- Body of one of two contra-rotating crushing rotors in a hand-cranked fruit crusher.
- Shaft: 14 mm hexagon. The second, identical rotor is 55 mm away. The chamber is 118 mm long.
- Datum: the shaft axis, with y outward along a blade and x in the direction of turning.
- It carries three steel blades at 120°, each 3.45 mm thick and 110 mm long. The leading face is at x = -5 mm, the foot at y = 12.5 mm.
- Two 4 x 30 mm pins hold each blade, along x at y = 18 mm, 77 mm apart. Blades must be replaceable.
- Blade points sweep 33.9 mm radius. Those of the other rotor pass midway between this rotor's blades and need about 2 mm of clearance.
- Load: 60 N m in a jam, 1.8 kN at the points.
- Fruit acid and hosing; no juice may lodge on the shaft. The crusher is carried, so mass counts.
- 4,000 a year.

Fruit acid, food contact and low mass point to acetal, which also machines quickly from bar. A steel body of this shape would weigh about 1.4 kg; this one weighs about 0.24 kg.

The body is turned to 52 mm, which leaves 3 mm between the rollers and lets the points stand out about 8 mm. A length of 110 mm leaves 4 mm at each end of the chamber.

The hexagon is broached to 13.95 mm and pressed on, so juice can't creep under it. Three flutes, milled with a 16 mm round profile, lie midway between the blades. They go 7 mm deep, to 19 mm radius, so the other rotor's points clear them by 55 - 33.9 - 19 = 2.1 mm.

The blade slots are 3.5 mm wide. Their floors stay 5.6 mm from the hexagon. The 3.9 mm cross holes grip the pins and run right through, so that a pin can be driven out. The slots' inner corners are the weak spot in a jam.

CAD program (FreeCAD, mm):

```python
"""Roller."""

import math

import FreeCAD as App
import Part
from FreeCAD import Vector

HEX_HOLE = 13.95
ROLLER_D, ROLLER_L, ROLLER_EDGE = 52, 110, 1
FLUTE_D, FLUTE_DEPTH, FLUTE_ANGLE = 16, 7, 39
FLUTE_R = (ROLLER_D + FLUTE_D) / 2 - FLUTE_DEPTH
FLUTE_AT = (FLUTE_R * math.cos(math.radians(FLUTE_ANGLE)), FLUTE_R * math.sin(math.radians(FLUTE_ANGLE)))
BLADES, BLADE_T, BLADE_H, BLADE_SEAT, RAKE = 3, 3.45, 21, 12.5, 5  # the face lies behind the axis, so that the points hook
BLADE_SLOT = 3.5
DOWEL_L = 30
DOWEL_PITCH = 77
DOWEL_H = 5.5
DOWEL_HOLE = 3.9
DOWELS = [(BLADE_SEAT + DOWEL_H, side * DOWEL_PITCH / 2) for side in (1, -1)]

hex_r = HEX_HOLE / math.cos(math.pi / 6) / 2
corners = [
    Vector(hex_r * math.cos(i * math.pi / 3), hex_r * math.sin(i * math.pi / 3), -ROLLER_L)
    for i in range(6)
]
hex_hole = Part.Face(Part.makePolygon(corners + corners[:1])).extrude(Vector(0, 0, 2 * ROLLER_L))
slot = Part.makeBox(
    BLADE_SLOT, BLADE_H, 2 * ROLLER_L,
    Vector(-RAKE - (BLADE_T + BLADE_SLOT) / 2, BLADE_SEAT, -ROLLER_L),
)
flute = Part.makeCylinder(FLUTE_D / 2, 2 * ROLLER_L, Vector(*FLUTE_AT, -ROLLER_L))
dowel_x = FLUTE_AT[0] - (FLUTE_D + DOWEL_L + ROLLER_D) / 2
dowels = [
    Part.makeCylinder(DOWEL_HOLE / 2, ROLLER_D, Vector(dowel_x, y, z), Vector(1, 0, 0))
    for y, z in DOWELS
]

roller = Part.makeCylinder(ROLLER_D / 2, ROLLER_L, Vector(0, 0, -ROLLER_L / 2))
rims = [edge for edge in roller.Edges if isinstance(edge.Curve, Part.Circle)]
roller = roller.makeChamfer(ROLLER_EDGE, rims).cut(hex_hole)

for tool in (slot, flute, *dowels):
    for i in range(BLADES):
        roller = roller.cut(tool.rotated(Vector(0, 0, 0), Vector(0, 0, 1), i * 360 / BLADES))

result = roller.removeSplitter()
Part.show(result)
```
